Between a mower's left drive wheel and its hood there must be a lining that keeps thrown grass and fingers out, and that bears a 50 N push of a hand; 20,000 are needed a year, for use outdoors. With x forward and y left of the rear axle's middle and z above the ground, the wheel is 81 in radius about z 81 and spans y 138 to 180. The lining can be held only on the chassis lid, whose two ears have their tops at z 112 and take 3.9 mm screws from above at x ±66, y 119; the chassis deck lies under its front end, with a shelf at z 57 that slopes up inboard, and a tail moulding takes over behind the wheel below z 104. The hood's inner face passes at y 164 above the wheel (z 176) and y 173 ahead of it (z 70), and moves 3 mm inward.

The lining is a 3 mm shell round the wheel, moulded in PP-GF30. Its radius is 85 mm inboard and 86 at the mouth, so the lugs clear by 4 to 5 mm and the shell leaves its core. A face about 13 mm wide closes the gap towards the hood. It leans inward as it rises, and stays clear of the hood when that moves.

Two feet reach inboard to the lid's ears. Their slots are open at the toe, so the arch slides on from the side and shares the lid's screws. A 50 N push near the top acts about 54 mm above the feet. These plates, 2.8 thick and 26 wide, meet the shell only at their outer ends, over 5 mm. Alone, each would be twisted there by 1350 N mm, at some 100 MPa, and break. A 1.5 mm web from each foot up to the shell, 34 mm higher, turns it into a bracket, and stands 10 mm from the screw to leave room for the driver. The web takes some 40 N at its top and bends at about 17 MPa; between web and screw the foot is twisted at some 25 MPa. PP-GF30 bears both.

The front leg is notched over the deck; the rear one ends at z 104.

The part in CadQuery (millimetres):

```python
"""Left arch."""

import math
import cadquery as cq

WALL = 3  # thickness of the shell
SHUT_DRAFT = 4  # for edges along which a mould's halves shut on each other
LARGE = (3.9, 3.1, 4.4, 8.5)
SHELF_Z = 57
RIM_Z = 112
LID_SCREWS = [(267, 58), (165, 119), (66, 119), (-66, 119)]
TAIL_Z = 63
TAIL_FOOT = [(-88, 153, 4), (-98, 149, 5), (-106, 115, 100), (-110, 30, 200)]
TAIL_HEAD = [(-86.5, 169.5, 4), (-108, 166, 10), (-117, 120, 100), (-123, 30, 200)]
TAIL_TOP = [(-123, 114), (-85, 121.5)]  # its rim follows the hood's lower edge
ARCH_R, ARCH_RIM, ARCH_BACK, ARCH_HEEL = 86, (1, 79, 99), 130, 104  # under its heel the tail's wall lines the arch
ARCH_FACE, ARCH_LEAN = (171.5, 55), 0.11  # its face passes through this y and z and leans in
ARCH_FOOT, ARCH_WEB = 12, 1.5  # how far each foot reaches past its screw, which leaves room for the driver, and the web that braces it there
AXLE_Z = 81


def slope(degrees):
    return math.tan(math.radians(degrees))


def block(x0, x1, y0, y1, z0, z1):
    return cq.Workplane("XY", origin=(x0, y0, z0)).box(x1 - x0, y1 - y0, z1 - z0, centered=False)


def prism(x0, x1, corners):
    """A prism along x whose corners are given in y and z."""
    return cq.Workplane("YZ", origin=(x0, 0, 0)).polyline(corners).close().extrude(x1 - x0)


def rib(x0, x1, z0, z1, root, toe, draft=0.55):
    """A rib that has these sides at its free edge, y = toe, and is thicker at its root."""
    wide, high, grown = x1 - x0, z1 - z0, (root - toe) * slope(draft)
    return (
        cq.Workplane("XZ", origin=((x0 + x1) / 2, root, (z0 + z1) / 2))
        .rect(wide + 2 * grown, high + 2 * grown)
        .workplane(offset=root - toe)
        .rect(wide, high)
        .loft(ruled=True)
    )


def arch_side(inset):
    """All that lies inboard of the left wheel arch's face, less inset."""
    y, z = ARCH_FACE
    return prism(-200, 200, [(0, 0), (y - inset + ARCH_LEAN * z, 0), (y - inset - ARCH_LEAN * (220 - z), 220), (0, 220)])


def arch_room(grown, flare):
    """The wheel's room in the left arch, which widens outward by flare."""
    def mouth(y, r):
        return (
            cq.Workplane("XZ", origin=(0, y, 0))
            .moveTo(-r, AXLE_Z)
            .threePointArc((0, AXLE_Z + r), (r, AXLE_Z))
            .lineTo(r, 20)
            .lineTo(-r, 20)
            .close()
            .val()
        )

    back = ARCH_BACK if grown else ARCH_BACK - 1
    return cq.Workplane(obj=cq.Solid.makeLoft([mouth(back, ARCH_R + grown - flare), mouth(176, ARCH_R + grown)], True))


def beside_tail():
    """What lies outboard of the tail's corner: the arch's rear leg leans in with it."""
    foot, head, rim = TAIL_FOOT[0][1], TAIL_HEAD[0][1], TAIL_TOP[1][1]
    return prism(-120, -60, [(foot, TAIL_Z - 1), (200, TAIL_Z - 1), (200, rim), (head, rim)])


def arch_sill():
    """What lies under the arch's front leg, whose end rises inboard for the mould and is notched to clear the deck."""
    y, z, notch, rise = ARCH_FACE[0] - WALL / 2, SHELF_Z + 0.3, ARCH_BACK + 3, slope(SHUT_DRAFT)
    corners = [(100, 0), (200, 0), (200, z), (y, z), (notch, z + (y - notch) * rise), (notch, SHELF_Z + 8), (100, SHELF_Z + 8 + (notch - 100) * rise)]
    return prism(-120, 120, corners)


def arch_heel():
    """What lies under its rear leg, whose end rises inboard likewise."""
    y = ARCH_FACE[0] - ARCH_LEAN * (ARCH_HEEL - ARCH_FACE[1])
    return prism(-120, 0, [(100, 0), (200, 0), (200, ARCH_HEEL), (y, ARCH_HEEL), (100, ARCH_HEEL + (y - 100) * slope(SHUT_DRAFT))])


x, z, r = ARCH_RIM
outline = (
    cq.Workplane("XZ", origin=(0, 180, 0))
    .moveTo(x + r, z)
    .threePointArc((x - r, z), (x + math.sqrt(r**2 - 30**2), z - 30))
    .lineTo(x + r, z - 30)
    .close()
    .extrude(80)
)
arch = (
    block(-120, 120, 150, 180, 10, 200)
    .cut(arch_side(WALL))
    .union(arch_room(WALL, 1))
    # the edges where the room's wall meets the leaning face
    .edges(cq.selectors.BoxSelector((-100, 140, 15), (100, 178, 190), boundingbox=True))
    .fillet(WALL / 2)
    .intersect(outline)
    .intersect(arch_side(0))
    .cut(arch_room(0, 1))
    .cut(block(-120, -ARCH_R, 100, 200, 0, 200))
    .cut(arch_heel())
    .cut(arch_sill())
    .cut(beside_tail())
)

for x, y in LID_SCREWS[2:]:  # slotted feet under the lid's screws, each with a web up to the shell
    level, root, toe = RIM_Z + WALL / 2, ARCH_BACK + 5, y - 5
    reach = math.copysign(math.sqrt((ARCH_R + 0.5) ** 2 - (level - AXLE_Z) ** 2), x)
    x0, x1 = sorted((x - math.copysign(ARCH_FOOT, x), reach))
    thick = WALL - 0.2
    arch = arch.union(rib(x0, x1, level - thick / 2, level + thick / 2, root, toe))

    web_x = x - math.copysign(ARCH_FOOT - ARCH_WEB / 2, x)
    rise = AXLE_Z + math.sqrt((ARCH_R + 0.5) ** 2 - web_x**2) - level
    run = ARCH_BACK - toe
    web = rib(web_x - ARCH_WEB / 2, web_x + ARCH_WEB / 2, level, level + rise, root, toe)
    above = prism(web_x - 5, web_x + 5, [(toe - run, level - rise), (toe + 2 * run, level + 2 * rise), (toe - run, level + 2 * rise)])
    arch = arch.union(web.cut(above))

slots = (
    cq.Workplane("XY", origin=(0, 0, RIM_Z - 1))
    .pushPoints([(x, y - 3) for x, y in LID_SCREWS[2:]])
    .slot2D(6 + LARGE[2], LARGE[2], 90)
    .extrude(5)
)

result = arch.cut(slots)
```
